In a shoulder therapy drive this shaft takes torque from a worm wheel and passes it to a plug-in stud, which a knob pulls home from the far end. The stud may enter from either end. Everything is measured from the wheel's middle plane.

The wheel is 11.6 mm wide with a hexagonal bore of 20.96 mm across flats, and has a 0.5 mm thrust washer of 20.1 mm bore on each face. It is toothed on one sector only, whose ends meet stop pins in the gear case. To place that sector, one pair of the hexagon's flats must stand 5 degrees anticlockwise from a pair of flats of the stud's square, seen from the side of the case's lid. Two needle bearings without inner rings, for a 20 mm shaft, lie from 6.4 to 16.4 mm on each side. The drive's covers end at 19 mm, and the shaft should just stand proud.

The stud has a round body of 15.94 mm, a 45 degree shoulder that must seat 8 mm out, and a 15 mm tongue milled to 12 mm square. Torque peaks at 40 N m, and the arm bends the shaft with up to 85 N m. We build 300 a year.

Needles run straight on this shaft, so its surface must be hard, while a thin wall under bending must stay tough. 16MnCr5, turned, broached, case-hardened and ground, gives both. The case is kept shallow, about 0.4 mm.

Bearing seats are 19.99 mm. Inside, each end has a 16 mm round seat, then a 45 degree cone 8 mm from the middle, so the stud centres before it is clamped. That leaves a 2 mm wall: 85 N m on 464 mm³ make 183 MPa, even if the stud carried none of it.

The square is 12.06 mm and bears over the middle 12 mm only. It lies right under the 21 mm hexagon, so torque crosses directly from wheel to stud and not along the thin ends. The hexagon is as long as the wheel is wide, which lets both thrust washers sit flat.

Total length is 39 mm, 0.5 mm proud of each cover. Both ends take the stud alike, and shallow grooves beside the hexagon let the grinding wheel run out.

The 5 degrees between square and hexagon run the other way when seen from the other end. Put in end for end, the shaft would set the wheel's teeth 10 degrees off their stops, and nothing else tells its ends apart. So a dot of 0.8 mm, etched 0.1 mm deep after grinding, marks the end face toward the lid. That face is 1.2 mm wide between its chamfers, and as it stands proud, the dot can still be checked with the covers on and the stud out.

The model, in CadQuery:

```python
"""Abduction shaft."""

import math

import cadquery as cq

SIDES = (-1, 1)
WHEEL_FACE = 11.6
RELIEF_W = 0.8
ANTEVERSION_RANGE = (-30, 100)
HEX_TURN = 180 + sum(ANTEVERSION_RANGE) / 2  # from the shaft's square to its hexagon
SHAFT_D = 20
SHAFT_HALF = 19.5
SHAFT_HEX = 21
SHAFT_COLLAR = 24
SHAFT_SEAT = SHAFT_D - 0.01
STUD_D, TONGUE_D, STUD_SQUARE, SQUARE_CORNER = (16, 15), (15, 13), (12, 10), (1.5, 0.8)  # first for this shaft, then for one with a smaller stud: the stud's round, turned tongue, its flats, and the corners of the shaft's square
STUD_SEAT = 8
SQUARE_HALF = 6
MARK_D, MARK_DEEP, MARK_R = 0.8, 0.1, 9  # etched dot on the end toward the case's lid, and its distance from the axis
SHAFT_OUTSIDE = [(SHAFT_COLLAR / 2, WHEEL_FACE / 2 - 0.5), (SHAFT_COLLAR / 2 - 1.2, WHEEL_FACE / 2), (SHAFT_SEAT / 2, WHEEL_FACE / 2), (SHAFT_SEAT / 2, SHAFT_HALF - 0.4), (SHAFT_D / 2 - 0.4, SHAFT_HALF)]
SHAFT_SIDES = [SHAFT_OUTSIDE + [(d / 2 + 0.4, SHAFT_HALF), (d / 2, SHAFT_HALF - 0.4), (d / 2, STUD_SEAT), (neck, STUD_SEAT - d / 2 + neck), (neck, SQUARE_HALF), (square / 2, SQUARE_HALF)]
               for d, tongue, square in zip(STUD_D, TONGUE_D, STUD_SQUARE) for neck in [tongue / 2 + 0.1]]
SHAFT_PROFILES = [side + [(r, -z) for r, z in side[::-1]] for side in SHAFT_SIDES]
SHAFT_SQUARES, SHAFT_RELIEF_D = [(square + 0.06, square + 0.06, r) for square, r in zip(STUD_SQUARE, SQUARE_CORNER)], SHAFT_D - 0.4


def section(points):
    """Half the section of a round piece: (radius, z)."""
    return cq.Workplane("XZ").polyline(points).close()


k = 0

hex_r = SHAFT_HEX / 2 / math.cos(math.radians(30))
hex_angles = [math.radians(HEX_TURN + 60 * i) for i in range(6)]
hexagon = (
    cq.Workplane("XY")
    .polyline([(hex_r * math.cos(a), hex_r * math.sin(a)) for a in hex_angles])
    .close()
    .extrude(SHAFT_HALF + 1, both=True)
)
hollow = section(SHAFT_PROFILES[k]).revolve(360, (0, 0, 0), (0, 1, 0)).intersect(hexagon)

for side in SIDES:
    relief = (
        cq.Workplane("XY", origin=(0, 0, side * WHEEL_FACE / 2))
        .circle(SHAFT_D)
        .circle(SHAFT_RELIEF_D / 2)
        .extrude(side * RELIEF_W)
    )
    hollow = hollow.cut(relief)

width, height, corner = SHAFT_SQUARES[k]
hollow = hollow.cut(cq.Workplane("XY").box(width, height, 2 * SHAFT_HALF).edges("|Z").fillet(corner))

# this end faces the lid
mark = cq.Workplane("XY", origin=(MARK_R, 0, SHAFT_HALF)).circle(MARK_D / 2).extrude(-MARK_DEEP)
hollow = hollow.cut(mark)

result = hollow
```
